- Keeps two swinging propeller blades on their pins; the owner takes it off to change a blade.
- Datum: rotor axis, z 0 on the top of the hub's middle boss, which is about 4 mm across.
- Pins: about 1.95 mm across at their tips, 6.5 mm either side of the axis, standing 1.15 mm above the boss. They carry the blades' pull themselves; the plate should back them up if a crash bends them.
- Blade roots end 0.2 mm below z 0 and must stay free.
- Screw: 1.4 x 4 mm with a pan head 2.7 mm across and 1.16 mm high. At least 2.5 mm of thread must enter the boss.
- When the drone is folded, another part passes 6.3 mm above z 0.
- Speed: 7,600 rpm.
- Yearly need: 800,000.

The plate keeps the blades from climbing off their pins, and one screw holds it down. ABS, moulded, is stiff enough for that.

Sockets of 2.12 mm take the pins with about 0.17 mm of play, which is 0.085 mm to each side, and catch them once a crash bends them that far to one side. They are 1.25 mm deep, 0.1 mm more than the pins stand, so the plate rests on the boss and not on the pin tips. They also stop it from turning when the screw is driven.

The plate is 2.5 mm thick. The screw's head bears on 1.0 mm of plastic, which leaves 3.0 mm of screw for the boss, and sinks 0.34 mm below the top, where it can't catch anything.

Eight pockets, 0.5 mm deep, take out plastic between the rim, a spine, two cross ribs and a ring round the screw. They save about 0.02 g at the rotor. They don't even out the thickness: it is 2.5 mm in the ribs, 2.0 mm under most of each pocket and 0.75 mm where a pocket lies over a socket. ABS can still be moulded so, though the thick parts may sink a little.

The model, in CadQuery:

```python
"""Hub plate. Eight pockets lie between its rim, a spine, two cross ribs and the ring round the screw."""

import cadquery as cq

SCREW_HEAD_D = 2.7
CLEAR_D = 1.7
HUB_L = 19.6
HUB_W = 6.6
PIN_X = 6.5
PIN_D = 2.0
PLATE_T = 2.5
PLATE_SEAT = 1.0
PLATE_SOCKET = 1.25
PLATE_RIM, PLATE_RIB, PLATE_RIB_X, PLATE_POCKET = 1.05, 0.9, 5.7, 0.5

pockets = (
    cq.Sketch()
    .slot(HUB_L - HUB_W, HUB_W - 2 * PLATE_RIM)
    .rect(HUB_L, PLATE_RIB, mode="s")
    .circle(SCREW_HEAD_D / 2 + PLATE_RIM, mode="s")
    .push([(PLATE_RIB_X, 0), (-PLATE_RIB_X, 0)])
    .rect(PLATE_RIB, HUB_W, mode="s")
    .reset()
)

plate = (
    cq.Workplane("XY")
    .slot2D(HUB_L, HUB_W)
    .extrude(PLATE_T, taper=2)
    .faces(">Z")
    .edges()
    .fillet(0.4)
)
plate = plate.faces(">Z").workplane(origin=(0, 0, PLATE_T)).placeSketch(pockets).cutBlind(-PLATE_POCKET)
plate = (
    plate.faces(">Z")
    .workplane(origin=(0, 0, PLATE_T))
    .cboreHole(CLEAR_D, SCREW_HEAD_D + 0.2, PLATE_T - PLATE_SEAT)
)
plate = (
    plate.faces("<Z")
    .workplane(origin=(0, 0, 0))
    .pushPoints([(PIN_X, 0), (-PIN_X, 0)])
    .hole(PIN_D + 0.12, PLATE_SOCKET)
)

result = plate
```
